- Position: under the nose of a quadcopter's 3 mm floor plate. x runs forward from the frame's centre, y sideways, in mm.
- Job: share head-on knocks with the floor's front edge, without making the whole floor heavier.
- Floor nose: 34 wide, ending at x = 81.5, with a shallow recess back to x = 79.3 in the middle. A camera window of 21.4 (along x) by 22.8, centred at x = 64.5, must stay open, as must a cross slot that ends at x = 29.4.
- Four M3-threaded posts stand on the floor at (36.3, ±12.3) and (77.6, ±13.8); their screws come from below.
- Arms pass at 45° on both sides; stay inside |y| = x - 9.9.
- Nothing, screw heads included, more than 8 below the floor.
- Outdoor use on grass and gravel. 1,200 a year.

A knock should land on both layers at once, so the bumper repeats the floor's front outline and window exactly. It is routed from 3 mm phenolic laminate, which doubles the nose to 6 mm. With 1.65 mm button heads below, it reaches 4.65 mm under the floor, inside the 8 mm allowed.

All four post screws pass through it in 3.2 mm holes with a lead-in underneath. It needs no fixings of its own, and a blow spreads to both pairs of posts.

The rear edge lies at x = 31. That leaves 3.7 mm of laminate behind the rear post holes and keeps the floor's cross slot open. The rear corners are rounded to 3 mm and pass the arms with about 4 mm to spare.

The model, in CadQuery:

```python
"""Nose bumper."""

import cadquery as cq

BAY_POST = (36.3, 12.3)
NOSE_POST = (77.6, 13.8)
NOSE_X = 81.5
NOSE_HALF = 17
BUMPER_T = 3
CORNER_R = 1.5
LEAD_IN = 0.3  # at the mouths that screws enter
SCREW_HOLE = 3.2
FLOOR_BLEND_R = 3
FLOOR_NOSE_RECESS = [(NOSE_X, 11), (79.3, 8.3)]
CAMERA_WINDOW_X, CAMERA_WINDOW = 64.5, (21.4, 22.8)
BUMPER_X = 31  # rear end


def both_sides(*points):
    """Each point and its twin across the centre line."""
    return [(x, side * y) for x, y in points for side in (1, -1)]


NOSE_POSTS = both_sides(BAY_POST, NOSE_POST)

FLOOR_NOSE = [(NOSE_X, NOSE_HALF), *FLOOR_NOSE_RECESS]

left_side = [(BUMPER_X, NOSE_HALF), *FLOOR_NOSE]
outline = [(x, -y) for x, y in left_side] + left_side[::-1]

camera_window = (
    cq.Workplane("XY")
    .center(CAMERA_WINDOW_X, 0)
    .rect(*CAMERA_WINDOW)
    .extrude(BUMPER_T)
    .edges("|Z")
    .fillet(CORNER_R)
)

bumper = (
    cq.Workplane("XY")
    .polyline(outline)
    .close()
    .extrude(BUMPER_T)
    .edges("|Z and (not <X)")
    .fillet(CORNER_R)
    .edges("|Z and <X")
    .fillet(FLOOR_BLEND_R)
    .cut(camera_window)
    .faces("<Z")
    .workplane(origin=(0, 0, 0))
    .pushPoints(NOSE_POSTS)
    .cskHole(SCREW_HOLE, SCREW_HOLE + 2 * LEAD_IN, 90)
)

result = bumper
```
